The third gear of a servo's train drives the output wheel and carries the train's highest tooth force. Datum: its axis, z = 0 at its underside.

It runs on a fixed 1.0 mm hardened pin. Both mates turn on one axis, 6.0 mm away:
- the driver, 9 teeth, module 0.3, 3.63 over the tips, z = -0.45 to 2.2. It delivers 18 mN m with the servo stalled, and the wheel below its teeth has its top at z = -0.45;
- the output wheel, 25 teeth, module 0.35, 9.65 over the tips, z = 2.25 to 5.85.

Reduce 3.33 to 1 from the driver and 3.125 to 1 to the output. Another gear ends at z = -0.05 on the same pin, and the case begins at z = 6.1. The room is 10.3 mm wide round the wheel and 4.2 mm higher up. Expect damp air and greased teeth. Plan for 200,000 a year.

Stalled, this gear passes about 53 mN m. At the pinion's 1.4 mm radius that is 38 N. Eight teeth at module 0.35, over a 3.6 mm mating face and with a form factor of 0.53, bear about 57 MPa. The wheel's teeth bear nearly 70. Plain damp nylon yields at about 45, so I mould the gear in PA6-GF30, good for about 110.

The wheel has 30 teeth, 9.58 mm over the tips, and a 1.85 mm face. The pinion is 3.8 mm over the tips and runs up to z = 5.95, past the whole output face. Its teeth are shifted out by 0.6 of a module. That leaves about 0.6 mm of rim round the 1.04 mm bore, still thinner than the teeth are high, so a hard shock breaks here first.

The gate lies in a dimple 0.25 mm deep in the underside, to keep its stub off the wheel below.

The part in CadQuery (millimetres):

```python
"""Third gear."""

import math
import cadquery as cq


class Stage:
    def __init__(self, module, pinion, wheel, centres, way, shift, pinion_d, wheel_d, backlash):
        self.module, self.pinion, self.wheel = module, pinion, wheel
        self.centres, self.way, self.shift = centres, way, shift
        self.pinion_d, self.wheel_d, self.backlash = pinion_d, wheel_d, backlash


STAGES = [
    Stage(0.2, 9, 47, 5.6, 0, 0.5, 2.38, 9.65, 0.06),
    Stage(0.25, 10, 38, 6.0, 0, 0.45, 3.2, 9.8, 0.06),
    Stage(0.3, 9, 30, 6.0, 180, 0.7, 3.63, 9.58, 0.05),
    Stage(0.35, 8, 25, 6.0, 0, 0.6, 3.8, 9.65, 0.04),
]
PRESSURE_ANGLE, TIP_CLEAR = 20, 0.06
ROOT_ROUND = 0.25  # the root arc's least depth, in modules
LEAD_IN = 0.3
PIN_D = 1.0
RUN = 0.04  # on the diameter, nylon on ground steel
THIRD_Z = (18.35, 20.2, 24.3)
DIMPLE_D, DIMPLE_H = 1.4, 0.25
THIRD_GATE = 2.4


def polar(radius, degrees):
    return radius * math.cos(math.radians(degrees)), radius * math.sin(math.radians(degrees))


def lead_in(d, x, y, z, way, size=LEAD_IN):
    """The cone that opens the mouth of a hole at z; way is 1 for a hole that runs up from there."""
    return cq.Solid.makeCone(d / 2 + size * 0.6, d / 2, size, cq.Vector(x, y, z), cq.Vector(0, 0, way))


def involute(angle):
    return math.tan(angle) - angle


def gear_outline(stage, pinion):
    """Involute teeth. A pinion has a tooth toward its wheel, and the wheel a gap toward the pinion."""
    alpha, all_teeth = math.radians(PRESSURE_ANGLE), stage.pinion + stage.wheel
    working = math.acos(stage.module * all_teeth / 2 * math.cos(alpha) / stage.centres)
    both_shifts = (involute(working) - involute(alpha)) * all_teeth / (2 * math.tan(alpha))
    if pinion:
        teeth, shift, tip, mate_tip = stage.pinion, stage.shift, stage.pinion_d / 2, stage.wheel_d / 2
    else:
        teeth, shift, tip, mate_tip = stage.wheel, both_shifts - stage.shift, stage.wheel_d / 2, stage.pinion_d / 2
    base, root, pitch = stage.module * teeth / 2 * math.cos(alpha), stage.centres - mate_tip - TIP_CLEAR, 360 / teeth
    # The backlash comes off the wheel, which leaves the pinion's teeth their full tips
    thickness = math.pi / 2 + 2 * shift * math.tan(alpha) - (0 if pinion else stage.backlash / stage.module)

    def half_angle(radius):
        return math.degrees(thickness / teeth + involute(alpha) - involute(math.acos(min(base / radius, 1))))

    # Under its base circle a pinion's flank runs radially to the root's arc
    start = max(base, root + ROOT_ROUND * stage.module)
    foot, foot_angle = root + ROOT_ROUND * stage.module if pinion else start, half_angle(start)
    flank = [(r, half_angle(r)) for r in (start + (tip - start) * f for f in (0, 0.15, 0.4, 0.7, 1))]
    first = stage.way + (0 if pinion else 180 + pitch / 2)
    outline = cq.Workplane("XY").moveTo(*polar(foot, first - foot_angle))
    for k in range(teeth):
        middle = first + k * pitch
        rising, falling = [polar(r, middle - a) for r, a in flank], [polar(r, middle + a) for r, a in flank]
        if start > foot:
            outline = outline.lineTo(*rising[0])
        outline = (
            outline.spline(rising[1:], includeCurrent=True)
            .threePointArc(polar(tip, middle), falling[-1])
            .spline(falling[-2::-1], includeCurrent=True)
        )
        if start > foot:
            outline = outline.lineTo(*polar(foot, middle + foot_angle))
        outline = outline.threePointArc(polar(root, middle + pitch / 2), polar(foot, middle + pitch - foot_angle))
    return outline.close()


def gate_dimple(x):
    return cq.Solid.makeCone(DIMPLE_D / 2, DIMPLE_D / 2 - DIMPLE_H / 5, DIMPLE_H, cq.Vector(x, 0, 0))


stage = 2
heights = THIRD_Z
shaft_d = PIN_D
gate_x = THIRD_GATE

under, wheel_top, top = heights
wheel = gear_outline(STAGES[stage], False).extrude(wheel_top - under)
pinion = gear_outline(STAGES[stage + 1], True).extrude(top - under)
bore = cq.Workplane("XY").circle((shaft_d + RUN) / 2).extrude(top - under)

result = (
    wheel.union(pinion)
    .cut(bore)
    .cut(lead_in(shaft_d + RUN, 0, 0, 0, 1))
    .cut(gate_dimple(gate_x))
)
```
